If the controller of an industrial arm fails, the turning arm runs into an end stop at full speed. A rubber buffer takes the small knocks. Behind it, one sacrificial piece must absorb the rest and then be replaced.

- Energy: at least 205 J in one hit.
- Force: never above 12 kN, to spare the stop and the housing.
- Place: an arc groove of 87 mm mean radius, 16 mm wide and 14 mm deep, with up to 50 mm of length behind the buffer. The far end has a flat to push against.
- The buffer is 16 mm across and pushes along the groove.
- It waits for years in dry air and must not rattle.
- Two per arm, 2,400 a year.

To take 205 J below 12 kN, the piece needs a steady force over at least 17 mm. A thin tube that folds up does that; a spring would throw the arm back.

I use 6063-T6 bar, 12 mm across and 45 mm long, bored to 9 mm. The 1.5 mm wall has π × 10.5 × 1.5 = 49 mm² of section. At about 190 MPa it folds at 9.4 kN, and 26 mm of stroke takes about 240 J. Both figures need a crush test.

A straight piece must also fit the curved groove. Laid against the inner wall, its outer corners reach 93.8 mm radius, and the groove's outer wall is at 95 mm.

The closed end faces the buffer and spreads its push. It is 4 mm thick at the edge and 2.4 mm at the drill's point. Sawing, facing and one drilled hole make the whole piece, and glue holds it still.

The model, in OpenSCAD:

```openscad
// J1 crush cup. z = 0 is its closed head.

$fn = 96;

CRUSH_D = 12;
CRUSH_LONG = 45;
CRUSH_WALL = 1.5;
CRUSH_HEAD = 4;
POINT = tan(20);  // a 140 degree drill's point, over its radius
eps = 0.01;

// A drilled hole, down from z = 0.
module blind(d, depth) {
    r = d / 2;
    rotate_extrude()
        polygon([[0, eps], [r, eps], [r, -depth], [0, -depth - r * POINT]]);
}

module crush_bore() {
    translate([0, 0, CRUSH_LONG])
        blind(CRUSH_D - 2 * CRUSH_WALL, CRUSH_LONG - CRUSH_HEAD);
}

difference() {
    cylinder(d = CRUSH_D, h = CRUSH_LONG);
    crush_bore();
}
```
